Needed: 450 pins a year for the clamping cylinders of a hydraulic grab. One design serves three places: the middle pin, which both cylinders share, and one at each rod.

Interfaces, the same in all places unless noted:
- The cylinder eyes are bored for 20 mm pins.
- The supporting plates measure 89.1 mm over their outside faces, with 21 mm holes.
- At the rods, the eye is 60 mm wide between tube walls 62 mm apart and 4 mm thick, with 20.5 mm holes.
- In the middle, two eyes, each 35 mm wide, lie side by side and pull in opposite directions.
- There are 20 mm of room beyond each outside face. The middle pin enters through a slot 31 mm wide.

Each cylinder pulls with 22 kN at every grip. The pin must not work loose, yet must come out with hand tools after years in wet sand.

The eyes fix the diameter at 20 mm. In the middle the two pulls shear the pin across one section: 22,000 / 314 = 70 MPa. At a rod, with the load spread over the eye and the tube walls as supports, the bending moment is 11 kN × 18 mm = 198 N m, or about 250 MPa. That asks for C45 rather than mild steel.

The pin is turned from bar, with a 25 × 4 mm head that passes the 31 mm slot. Its grip of 93 mm takes the plates and a 4 mm washer. A 5 mm cross hole lies 4.7 mm beyond the washer, for a split pin that can't shake out and is pulled with pliers.

At 104 mm under the head, the shank ends 15 mm past the far plate, inside the 20 mm allowed. A 1.5 mm chamfer helps it find the eyes. Zinc plating slows rust, but wears off where the eyes bear. So that the pin doesn't rust in, its shank must also be greased when it is fitted.

The part in FreeCAD (millimetres):

```python
"""Cylinder pin."""

import FreeCAD as App
import Part
from FreeCAD import Vector

T10 = 9.53
SLIDE_W = 70
ROD_PIN = 20
PIN_WASHER = (21, 30, 4)

d = ROD_PIN
grip = SLIDE_W + 2 * T10 + PIN_WASHER[2]
length = 104
high = 4
hole = 5
clear = 4.7
taper, point = 1.5, 1.5


def turned(*points):
    """Half section of a turned piece, as (radius, z)."""
    corners = [Vector(x, 0, z) for x, z in points]
    return Part.Face(Part.makePolygon(corners + corners[:1]))


r, head = d / 2, 25 / 2
half = turned((0, high), (head - 0.8, high), (head, high - 0.8), (head, 0), (r, 0), (r, point - length), (r - taper, -length), (0, -length))
body = half.revolve(Vector(0, 0, 0), Vector(0, 0, 1), 360)

cross_hole = Part.makeCylinder(hole / 2, d + 6, Vector(r + 3, 0, -grip - clear), Vector(-1, 0, 0))

result = body.cut(cross_hole)
Part.show(result)
```
